Design the frame that holds two motors back to back at the end of a drone's arm. Datum: motor axis at mid-height, x outward, mm.

Motor plates close its top and bottom faces, 34 apart. They are 64 wide and run from x = −32 to 38, with M3 clearance holes at (±22.5, ±22.5); the upper also has them at (±3.5, ±28.5) and (34.5, ±3.5). Each plate has four 12 mm air holes to its motor, centred 17.5 from the motor axis.

The arm is a carbon tube, 25 outside and 23 inside. Its axis passes x = −34 level with the top face and rises outward at 6°. It ends 2 mm short of that point and has a level 3.1 mm cross hole 7 mm from its end. Three 2.6 mm leads from each motor enter the tube, the lower motor's from underneath.

Together the motors lift 45 N. The tube must not slip or roll. Air must reach the motors. Outdoors; 240 a year, a third of them in a second colour.

The two plates already close the box, so the mount is an open octagonal ring, milled from 6061-T6 with side walls 7 mm thick. Windows 22 mm high in both sides and the nose let air through to the motors, and round pockets between the screws take out more weight. Anodising gives the two colours.

The tube enters a collar of 29 mm outside diameter, about 2 mm thick round the 25.05 mm seat. The tube stops on a step where the bore narrows to 22 mm. The seat is 30 mm long and takes 45 N × 51 mm = 2.3 N m about its middle. A 1.5 mm slit runs down through a 12 mm lug, and two M3 screws across the lug close it. A 3 mm spring pin through the tube's cross hole sets the roll and keeps the arm in if the clamp slackens.

With the collar's axis level with the top face, the upper motor's leads run straight in over the plate. The lower motor's leads come through a 12 × 11 mm notch under the collar.

CAD program (CadQuery, mm):

```python
"""Motor mount."""

import math
import cadquery as cq


def tan(a):
    return math.tan(math.radians(a))


def four(x, y):
    return [(x, y), (-x, y), (-x, -y), (x, -y)]


DIHEDRAL, CANT = 9, 3  # the arms rise outward, the motors lean inward
PITCH = {2.5: 0.45, 3: 0.5, 4: 0.7, 6: 1, 7: 0.75, 8: 0.5}
M3_CLEAR, M3_DEPTH, CHIP_ROOM = 3.4, 7, 2  # blind holes are drilled CHIP_ROOM past their thread
LEAD_IN = 0.5
SLIT = 1.5
ARM_D = 25
TUBE_PLAY, WIRE_BORE = 0.05, 22  # on a tube ground to h9, which stops on the step between its seat and the wire bore
CROSS_AT = 7
COLLAR_PIN = (3, 1.8, 28)  # spring pin ISO 8752
MOUNT_HALF, MOUNT_NOSE, MOUNT_FLAT, MOUNT_H = 32, 38, 18, 34
MOUNT_ROOM, MOUNT_ROOM_NOSE, MOUNT_ROOM_FLAT, MOUNT_ROOM_BACK = 25, 31, 15.5, 27.5
MOUNT_LOBES, MOUNT_LOBE_R = [(27.5, 11.5), (13, 24.5), (-13, 24.5)], 5.5  # lightening between the screws
MOUNT_WINDOW, NOSE_WINDOW = (28, 22, 4), (18, 22, 4)
LEAD_NOTCH_W, LEAD_NOTCH_H = 12, 11
CORNER_SCREWS = four(22.5, 22.5)
SIDE_SCREWS = four(3.5, MOUNT_HALF - 3.5) + [(MOUNT_NOSE - 3.5, y) for y in (-3.5, 3.5)]
COLLAR_X, COLLAR_D, COLLAR_L, COLLAR_STOP = -34, 29, 32, 2
COLLAR_TILT = DIHEDRAL - CANT
LUG_W, LUG_DROP, LUG_BLEND = 12, 21, 5.5
COLLAR_PINCH, COLLAR_PINCH_DROP, SPOT_FACE = (-27, -18), 17, 6.5
SAW_D, COLLAR_SAW = 40, (-23, -29)  # where the saw stops in the collar


def in_collar(work):
    """Moves a piece drawn along the x axis to the tilted axis of the collar."""
    return work.rotate((0, 0, 0), (0, 1, 0), -COLLAR_TILT).translate((COLLAR_X, 0, MOUNT_H / 2))


def rounded(points, radius):
    """A prism as high as the mount, with rounded corners."""
    return (
        cq.Workplane("XY")
        .polyline(points).close()
        .extrude(MOUNT_H / 2, both=True)
        .edges("|Z").fillet(radius)
    )


def tapped(size, depth):
    """A tapped hole from z = 0 down, with its chip room and drill point."""
    r, core, floor = size / 2, (size - PITCH[size]) / 2, -depth - CHIP_ROOM
    return (
        cq.Workplane("XZ")
        .polyline([(0, 0), (r, 0), (r, -depth), (core, -depth), (core, floor), (0, floor - core * tan(31))])
        .close()
        .revolve(360, (0, 0, 0), (0, 1, 0))
    )


def mount_plan(back):
    """The octagon of the motor mount; its side toward the hub lies at x = -back."""
    a, b = MOUNT_HALF, MOUNT_FLAT
    half = [(MOUNT_NOSE, a + b - MOUNT_NOSE), (b, a), (-b, a), (-back, a + b - back)]
    return rounded(half + [(x, -y) for x, y in reversed(half)], 3)


def mount_room():
    a, b = MOUNT_ROOM, MOUNT_ROOM_FLAT
    half = [(MOUNT_ROOM_NOSE, a + b - MOUNT_ROOM_NOSE), (b, a), (-b, a), (-MOUNT_ROOM_BACK, a + b - MOUNT_ROOM_BACK)]
    lobes = (
        cq.Workplane("XY")
        .pushPoints([(x, side * y) for x, y in MOUNT_LOBES for side in (-1, 1)])
        .circle(MOUNT_LOBE_R)
        .extrude(MOUNT_H / 2, both=True)
    )
    return rounded(half + [(x, -y) for x, y in reversed(half)], MOUNT_LOBE_R).union(lobes)


def collar_body():
    """The collar, with its pinch lug below."""
    lug = cq.Workplane("YZ").center(0, -LUG_DROP / 2).rect(LUG_W, LUG_DROP).extrude(-COLLAR_L)
    body = cq.Workplane("YZ").circle(COLLAR_D / 2).extrude(-COLLAR_L).union(lug)
    body = body.edges("|X").edges(">>Z[1]").fillet(LUG_BLEND)
    return body.edges("|X").edges("<Z").fillet(1)


def collar_bore():
    """The wire bore, the seat of the tube and its lead-in."""
    seat = (ARM_D + TUBE_PLAY) / 2
    return (
        cq.Workplane("XY")
        .polyline([
            (10, 0),
            (10, WIRE_BORE / 2),
            (-COLLAR_STOP, WIRE_BORE / 2),
            (-COLLAR_STOP, seat),
            (-COLLAR_L + LEAD_IN, seat),
            (-COLLAR_L - LEAD_IN, seat + 2 * LEAD_IN),
            (-COLLAR_L - LEAD_IN, 0),
        ])
        .close()
        .revolve(360, (0, 0, 0), (1, 0, 0))
    )


def collar_slit():
    """Where the slitting saw runs, in from the collar's mouth."""
    return (
        cq.Workplane("XZ")
        .center(COLLAR_SAW[0] - COLLAR_L / 2, COLLAR_SAW[1])
        .slot2D(COLLAR_L + SAW_D, SAW_D)
        .extrude(SLIT / 2, both=True)
    )


# the octagon, cut off at the shoulder of the collar
beyond_shoulder = (
    cq.Workplane("XY")
    .box(COLLAR_L, 4 * MOUNT_HALF, 4 * MOUNT_H)
    .translate((-COLLAR_L / 2, 0, 0))
)
mount = mount_plan(-COLLAR_X + 3).cut(in_collar(beyond_shoulder))
mount = mount.union(in_collar(collar_body()))

# room, windows and lead notch
mount = mount.cut(mount_room())
width, height, radius = MOUNT_WINDOW
mount = mount.cut(
    cq.Workplane("XZ").rect(width, height).extrude(MOUNT_HALF, both=True).edges("|Y").fillet(radius)
)
width, height, radius = NOSE_WINDOW
mount = mount.cut(
    cq.Workplane("YZ").rect(width, height).extrude(MOUNT_NOSE).edges("|X").fillet(radius)
)
mount = mount.cut(
    cq.Workplane("XY", origin=(-MOUNT_HALF, 0, -MOUNT_H / 2))
    .rect(MOUNT_HALF / 2, LEAD_NOTCH_W)
    .extrude(LEAD_NOTCH_H)
)

# collar: bore, slit, pinch screws and cross pin
mount = mount.cut(in_collar(collar_bore())).cut(in_collar(collar_slit()))
for x in COLLAR_PINCH:
    across = cq.Workplane("XZ", origin=(x, 0, -COLLAR_PINCH_DROP))
    mount = (
        mount
        .cut(in_collar(across.circle(3 / 2).extrude(LUG_W, both=True)))
        .cut(in_collar(across.circle(M3_CLEAR / 2).extrude(LUG_W)))
        .cut(in_collar(across.workplane(offset=LUG_W / 2).circle(SPOT_FACE / 2).extrude(LUG_W)))
    )
cross_pin = (
    cq.Workplane("XZ", origin=(-COLLAR_STOP - CROSS_AT, 0, 0))
    .circle(COLLAR_PIN[0] / 2)
    .extrude(COLLAR_D, both=True)
)
mount = mount.cut(in_collar(cross_pin))

# screws at the corners, from above and below, and along the sides
for x, y in CORNER_SCREWS:
    screw = tapped(3, M3_DEPTH).translate((x, y, MOUNT_H / 2))
    mount = mount.cut(screw).cut(screw.mirror("XY"))
mount = mount.cut(
    cq.Workplane("XY").pushPoints(SIDE_SCREWS).circle(3 / 2).extrude(MOUNT_H / 2)
)

result = mount
```
